The last gear in a toy car's drive turns the rear axle, 10,000 a year, at 2.6 : 1 from a ten-tooth pinion of module 0.5 and 20°, shifted out by 0.3 module, 9.1 mm away and 6.2 mm across its tips. The axle is 2 mm, knurled at both ends for the road wheels, with a 2.3 mm seat 5.5 mm long, 3 mm of it knurled, behind a shoulder 0.8 mm thick; measured from that shoulder, the pinion's teeth run from 1.7 to 5.4 mm, a wheel 13.9 mm across turns beside them on the same axis from -0.3 to 1.7, and the housing's side wall is at 7.3 and its partition at -1. The tooth load peaks at 6.9 N on reversing, gear and shoulder together locate the axle sideways, and parts may float by about 0.7 mm.

At 2.6 : 1 the gear has 26 teeth, 13.9 mm across the tips. It is moulded in acetal, which runs dry and keeps a press fit.

The neighbouring wheel reaches to 9.1 - 6.95 = 2.15 mm from this axle. The inner hub is therefore 3.8 mm across, leaving 0.25 mm. The toothed part starts at 2.6 mm, 0.9 mm past that wheel, which is more than the float. It is 2.4 mm wide, of which 2.1 mm stays on the pinion's teeth at the worst float. The teeth are shifted in, and only 0.74 mm thick at the root. With the whole load at one tooth's tip, 1.16 mm above it, the form factor is 0.74² / (6 × 1.16 × 0.5) = 0.16, and the peak load gives 6.9 / (2.1 × 0.5 × 0.16) = 41 MPa. Acetal yields at about 65 MPa, so the teeth hold.

The outer hub ends at 6.8 mm. That leaves 0.5 mm to the wall, enough for a gate stub on the end face. The 2.25 mm bore passes freely over the 2 mm axle and grips only the 2.3 mm seat, where the knurl helps it carry the torque. A 0.3 mm lead-in starts it.

CAD program (FreeCAD, mm):

```python
"""Axle gear. It is pressed up to the axle's shoulder; the two run between the partition and the side wall, and so locate the rear axle."""

import math
import FreeCAD as App
import Part
from FreeCAD import Vector

RIB_DRAFT = 0.6
LEAD_IN = 0.3
GEAR_SEAT_D = 2.3
GEAR_BORE = GEAR_SEAT_D - 0.05  # it passes clear over the road wheel's knurl on the axle, and grips only on its own seat
MODULE, PRESSURE_ANGLE, PINION_TEETH, GEAR_TEETH = 0.5, 20, 10, 26
SHIFT, THINNING, PINION_TIP_D, GEAR_TIP_D = 0.3, 0.03, 6.2, 13.9  # long tips keep the mesh when the play is taken up
GEAR_HUB_D = 3.8
AXLE_GEAR_STEPS = (2.6, 5, 6.8)  # ends of inner hub, wheel and outer hub; the end play has room for the gate's stub


def rims(part, d):
    """The circular edges of that diameter about the z axis, from the lowest up."""
    circles = [e for e in part.Edges if isinstance(e.Curve, Part.Circle)]
    found = [e for e in circles if abs(e.Curve.Radius - d / 2) < 1e-4 and math.hypot(e.Curve.Center.x, e.Curve.Center.y) < 1e-4]
    return sorted(found, key=lambda e: e.Curve.Center.z)


def gear_outline(teeth):
    """Involute teeth, the first on +x; the pinions are shifted out and the wheels in."""
    shift = SHIFT if teeth == PINION_TEETH else -SHIFT
    alpha, pitch = math.radians(PRESSURE_ANGLE), MODULE * teeth / 2
    base, root = pitch * math.cos(alpha), pitch + (shift - 1.25) * MODULE
    tip = (PINION_TIP_D if teeth == PINION_TEETH else GEAR_TIP_D) / 2
    thick = MODULE * (math.pi / 2 + 2 * shift * math.tan(alpha)) - THINNING

    def flank(r, k, side):
        a = math.acos(min(base / r, 1))
        turn = 2 * math.pi * k / teeth + side * (thick / (2 * pitch) + math.tan(alpha) - alpha - math.tan(a) + a)
        return Vector(r * math.cos(turn), r * math.sin(turn), 0)

    radii = (base, base + 0.4 * (tip - base), tip)
    outline = []
    for k in range(teeth):
        outline += [
            Part.LineSegment(flank(root, k, -1), flank(base, k, -1)),
            Part.Arc(*[flank(r, k, -1) for r in radii]),
            Part.Arc(flank(tip, k, -1), flank(tip, k, 0), flank(tip, k, 1)),
            Part.Arc(*[flank(r, k, 1) for r in reversed(radii)]),
            Part.LineSegment(flank(base, k, 1), flank(root, k, 1)),
            Part.Arc(flank(root, k, 1), flank(root, k + 0.5, 0), flank(root, k + 1, -1)),
        ]
    return Part.Face(Part.Wire([curve.toShape() for curve in outline]))


hub, wheel, end = AXLE_GEAR_STEPS
gear = gear_outline(GEAR_TEETH).translated(Vector(0, 0, hub)).extrude(Vector(0, 0, wheel - hub))
for z, length in ((hub, -hub), (wheel, end - wheel)):
    narrowing = abs(length) * math.tan(math.radians(RIB_DRAFT))
    direction = Vector(0, 0, math.copysign(1, length))
    gear = gear.fuse(Part.makeCone(GEAR_HUB_D / 2, GEAR_HUB_D / 2 - narrowing, abs(length), Vector(0, 0, z), direction))
gear = gear.removeSplitter()
gear = gear.cut(Part.makeCylinder(GEAR_BORE / 2, end + 2, Vector(0, 0, -1)))
gear = gear.makeChamfer(LEAD_IN, [rims(gear, GEAR_BORE)[0]])

result = gear
Part.show(result)
```
